- Job: hinges a brace to the upright post of a ski-tow pylon.
- Datum: the hinge pin's axis, which is horizontal.
- Post: 35 mm round and vertical, its axis 42 mm from the datum. The lug is fixed to it for good.
- Pin: 8 mm, pulled out by hand.
- Brace end: a 25 mm round fork with a 9 mm slot. The slot's floor is 14 mm from the pin.
- Motion: the brace swings from hanging plumb beside the post up to level.
- Load: 4,600 N of compression along the brace, at 30 degrees off plumb.
- Salt water. 4,000 a year.

The brace pushes mostly upward, so the lug is a short cantilever, 24.5 mm from pin to post. I cut it by laser from 8 mm stainless 316 plate, which leaves 0.5 mm on each side in the fork's slot.

The nose has a 10 mm radius round an 8.3 mm hole, drilled in a jig. From there the edges flare by 10 degrees to a root 29 mm high, where the moment is greatest. Bending gives 87 MPa and compression 10, against 205 at yield.

The flare can't be much steeper. When the brace hangs plumb, the lug's edge comes within 2 mm of the slot's floor.

The root is cut square. Against the round post it leaves a gap of 0.5 mm at the edges, which a 4 mm fillet weld all round bridges.

The part in FreeCAD (millimetres):

```python
"""Lug, lying flat: the hinge pin's axis is Z, and the post is toward -X."""

from math import cos, radians, sin
import FreeCAD as App
import Part
from FreeCAD import Vector

POST_D = 35
LUG_REACH = 42
LUG_R, LUG_FLARE, LUG_T = 10, 10, 8             # its edges flare toward the post
PIN_HOLE = 8.3
LUG_L = LUG_REACH - POST_D / 2
LUG_ROOT = 2 * (LUG_R + LUG_L * sin(radians(LUG_FLARE))) / cos(radians(LUG_FLARE))

nose_x = LUG_R * sin(radians(LUG_FLARE))
nose_y = LUG_R * cos(radians(LUG_FLARE))

z0 = -LUG_T / 2
root_a = Vector(-LUG_L, -LUG_ROOT / 2, z0)
nose_a = Vector(nose_x, -nose_y, z0)
nose_b = Vector(nose_x, nose_y, z0)
root_b = Vector(-LUG_L, LUG_ROOT / 2, z0)

outline = Part.Wire([
    Part.LineSegment(root_a, nose_a).toShape(),
    Part.Arc(nose_a, Vector(LUG_R, 0, z0), nose_b).toShape(),
    Part.LineSegment(nose_b, root_b).toShape(),
    Part.LineSegment(root_b, root_a).toShape(),
])
lug = Part.Face(outline).extrude(Vector(0, 0, LUG_T))
lug = lug.cut(Part.makeCylinder(PIN_HOLE / 2, LUG_T + 2, Vector(0, 0, z0 - 1)))

result = lug
Part.show(result)
```
